Two opposed air cylinders close on a 300 mm wafer and push it to the middle of a small chuck. This part joins one cylinder to its two plastic pins.

Datum: the chuck's axis, and the deck's top as z = 0. The wafer's underside is at z = 220. When shut, the cylinder's plate has its face at y = 118. The plate is 81 wide, from z = 85 to 115, with two M5 threads at x = ±14, z = 100. It moves 25 outward to open.

Shut, the pins stand on radius 156.5, at 60° and 120°. Each has a shank 7.94 x 9 and a shoulder 12.7 across, and rises 39 above the shoulder to end 5 over the wafer's underside. A robot's hand must slip in under the wafer.

The cylinder pulls with 118 N, should a wafer ever jam. We need 60 a year.

Pins of that length put their shoulders at z = 186, while the cylinder works at 100. The jaw is therefore an upright stem with a shelf on top. It is milled from one block of 6061, since a bolted joint between the two could shift the pins. At 60 a year the lost chips don't matter.

The stem is 60 wide and 12 thick. In a jam, 118 N acts 120 above the screws: 14.2 N m, or 12 MPa across the screw holes. Radii of 10 lead from it into the shelf.

The shelf is 10 thick and 176 wide, enough to take both pins, at x = ±78. It stays 34 below the wafer, which leaves the hand its room. The holes of 8 are reamed through, so the pins are located closely before they are bonded.

The part in FreeCAD (millimetres):

```python
"""Centring jaw."""

import math
import FreeCAD as App
import Part
from FreeCAD import Vector

WAFER_D = 300
BACK = Vector(0, 1, 0)
UP = Vector(0, 0, 1)
CLEAR = 5.5  # M5


def polar(r, angle, z=0):
    return Vector(r * math.cos(math.radians(angle)), r * math.sin(math.radians(angle)), z)


def outline(points):
    """A face through corners (u, v) or (u, v, radius)."""
    corners, edges = [], []
    for before, corner, after in zip(points[-1:] + points[:-1], points, points[1:] + points[:1]):
        at, r = Vector(*corner[:2]), corner[2] if len(corner) > 2 else 0
        if not r:
            corners.append([at])
            continue
        a = (Vector(*before[:2]) - at).normalize()
        b = (Vector(*after[:2]) - at).normalize()
        half = a.getAngle(b) / 2
        middle = (a + b).normalize()
        corners.append([at + a * (r / math.tan(half)), at + middle * (r / math.sin(half) - r), at + b * (r / math.tan(half))])
    for corner, after in zip(corners, corners[1:] + corners[:1]):
        if len(corner) == 3:
            edges.append(Part.Arc(*corner).toShape())
        if (after[0] - corner[-1]).Length > 1e-6:
            edges.append(Part.LineSegment(corner[-1], after[0]).toShape())
    return Part.Face(Part.Wire(edges))


GUIDED = 53

JAW_STROKE = 25
JAW_SEAT, JAW_Z = 40, 100
JAW_BACK, JAW_TOP = JAW_SEAT + JAW_STROKE + GUIDED, 186
JAW_PIN_D, JAW_PIN_SHANK, JAWS_SHUT = 12.7, 8, WAFER_D + 0.3  # shut, the pins leave the largest wafer 0.1
JAW_PINS = [polar((JAWS_SHUT + JAW_PIN_D) / 2, a, JAW_TOP - 10) for a in (60, 120)]
JAW_SCREWS = [Vector(x, JAW_BACK + 12 - 20, JAW_Z) for x in (-14, 14)]

stem = [(30, JAW_Z - 15, 5), (30, JAW_TOP - 10, 10), (50, JAW_TOP - 10), (50, JAW_TOP)]
web = outline(stem + [(-x, *rest) for x, *rest in stem[::-1]])
web = web.rotated(Vector(0, 0, 0), Vector(1, 0, 0), 90).translated(BACK * JAW_BACK).extrude(BACK * 12)

plate = outline([(-88, JAW_BACK), (88, JAW_BACK), (88, 143, 5), (0, 167, 20), (-88, 143, 5)])
plate = plate.translated(UP * (JAW_TOP - 10)).extrude(UP * 10)

holes = [Part.makeCylinder(JAW_PIN_SHANK / 2, 10, p, UP) for p in JAW_PINS]
holes += [Part.makeCylinder(CLEAR / 2, 20, p, BACK) for p in JAW_SCREWS]

result = web.fuse(plate).removeSplitter().cut(holes).removeSplitter()
Part.show(result)
```
